Please design the first length of a pump's cooling coil. It carries 15.1 L/min of water at up to 7 bar round a mild steel cylinder 900 mm across and must pass heat well.

Datum: the start of the winding, angle 0, height 0. It runs anticlockwise from above, and downward.

- Inlet fitting: a 16.0 mm socket, 12 mm deep, on the tangent. The tube ends 55 mm before the datum.
- Outlet coupling: centred at 540 degrees, 87.5 mm down, axis 9 mm off the wall. It takes 13 mm of tube in a 16.0 mm bore. The coil beyond drops 75 mm a turn.
- Lifting loops: pass through their 70 mm openings, centred 15 mm up at 25 degrees, 5 mm down at 145 and 20 mm down at 265. Their feet are 20 mm thick.

Our bender feeds 6 m of tube at most. 100 a year.

Heat and tight winding both point to soft copper, brazed to the wall. Tube of 15.88 × 1 mm fits the sockets. Water moves at 1.7 m/s, and 7 bar stresses the wall by only 0.7 × 13.9 / 2 = 5 MPa.

One and a half turns take about 4.4 m, so a 6 m length does it without a joint. The first turn drops 50 mm. At 75 mm it would be 55 mm down at the third loop, right at that loop's lower foot. After one turn the tube passes 7 mm under the first loop's foot, and from there it drops 75 mm a turn to meet the next length.

The tube's axis lies 8 mm off the wall, leaving 0.1 mm for braze. Over the last 11 degrees it rises to 9 mm, because the coupling is thicker than the tube. Both ends are straight so that they enter their sockets squarely.

CAD program (build123d, mm):

```python
"""Upper coil A. The origin is on the cylinder's axis, level with the datum; the brief's angle 0 lies at -85 degrees here."""

from itertools import pairwise
from math import cos, radians, sin, sqrt
from build123d import *

BODY_R = 450
BODY_TUBE_D = 15.88
TUBE_WALL = 1
SOLDER = 0.1
SLEEVE_D, SLEEVE_L, SLEEVE_LAP, RAMP = 17.8, 27, 13, 0.03  # a full-bore coupling at each splice; the tube rises to it over this much of a turn
BODY_LIE = BODY_TUBE_D / 2 + SOLDER
SLEEVE_LIE = SLEEVE_D / 2 + SOLDER
UPPER_START = -85
UPPER_TURNS = 10.94
FIRST_PITCH = 50
UPPER_PITCH = 75
UPPER_SPLICES = [1.5 + 2 * n for n in range(5)]
SOCKET_L = 12
SOCKET_WALL = 1.6
BODY_SOLE, PIPE_SOLE = 8, 25  # slope of the sole by which a fitting is brazed to the wall


def polar(r, angle, z=0):
    return Vector(r * cos(radians(angle)), r * sin(radians(angle)), z)


def mark(point, turn, *lift, ahead=0):
    """A point of a winding and the way on from it."""
    along = (point(turn + 0.001) - point(turn - 0.001)).normalized()
    return point(turn, *lift) + along * ahead, along


def winding(point, start, end, pairs, lead=0, tail=0):
    """Pairs of tangent arcs that follow point(turn) from start to end, between a straight lead and tail; an end without one rises into a splice."""
    first, last = start if lead else start + RAMP, end if tail else end - RAMP
    marks = [mark(point, first + (last - first) * step / pairs) for step in range(pairs + 1)]
    if not lead:
        marks.insert(0, mark(point, start, SLEEVE_LIE, ahead=SLEEVE_L / 2))
    if not tail:
        marks.append(mark(point, end, SLEEVE_LIE, ahead=-SLEEVE_L / 2))
    path = [Line(marks[0][0] - marks[0][1] * (lead or SLEEVE_LAP), marks[0][0])]
    for (a, way_a), (b, way_b) in pairwise(marks):
        chord, both = b - a, way_a + way_b
        reach = chord.dot(chord) / (chord.dot(both) + sqrt(chord.dot(both) ** 2 + (4 - both.dot(both)) * chord.dot(chord)))
        path.append(TangentArc(a, (a + b + (way_a - way_b) * reach) / 2, tangent=way_a))
        path.append(TangentArc(path[-1] @ 1, b, tangent=path[-1] % 1))
    return path + [Line(b, b + way_b * (tail or SLEEVE_LAP))]


def on_upper_body(turn, lift=BODY_LIE):
    drop = FIRST_PITCH * min(turn, 1) + UPPER_PITCH * max(turn - 1, 0)
    return polar(BODY_R + lift, UPPER_START + 360 * turn, -drop)


def run_out(r, sole=PIPE_SOLE):
    """The straight end of a coil that brings its fitting's sole down on a wall of radius r."""
    return (r + SOLDER / 2 - (r + SOLDER / 2 - SOCKET_WALL) * cos(radians(sole))) / sin(radians(sole)) + SOCKET_L


BODY_TAIL = run_out(BODY_R, BODY_SOLE)
UPPER_PATHS = [winding(on_upper_body, 0, UPPER_SPLICES[0], 6, lead=BODY_TAIL), winding(on_upper_body, *UPPER_SPLICES[:2], 6),
               winding(on_upper_body, UPPER_SPLICES[-1], UPPER_TURNS, 5, tail=BODY_TAIL)]
path = UPPER_PATHS[0]
d = BODY_TUBE_D
wall = TUBE_WALL

with BuildPart() as part:
    with BuildSketch(Plane(path[0] @ 0, z_dir=path[0] % 0)):
        Circle(d / 2)
        if wall:
            Circle(d / 2 - wall, mode=Mode.SUBTRACT)
    sweep(path=Wire(path))

result = part.part
```
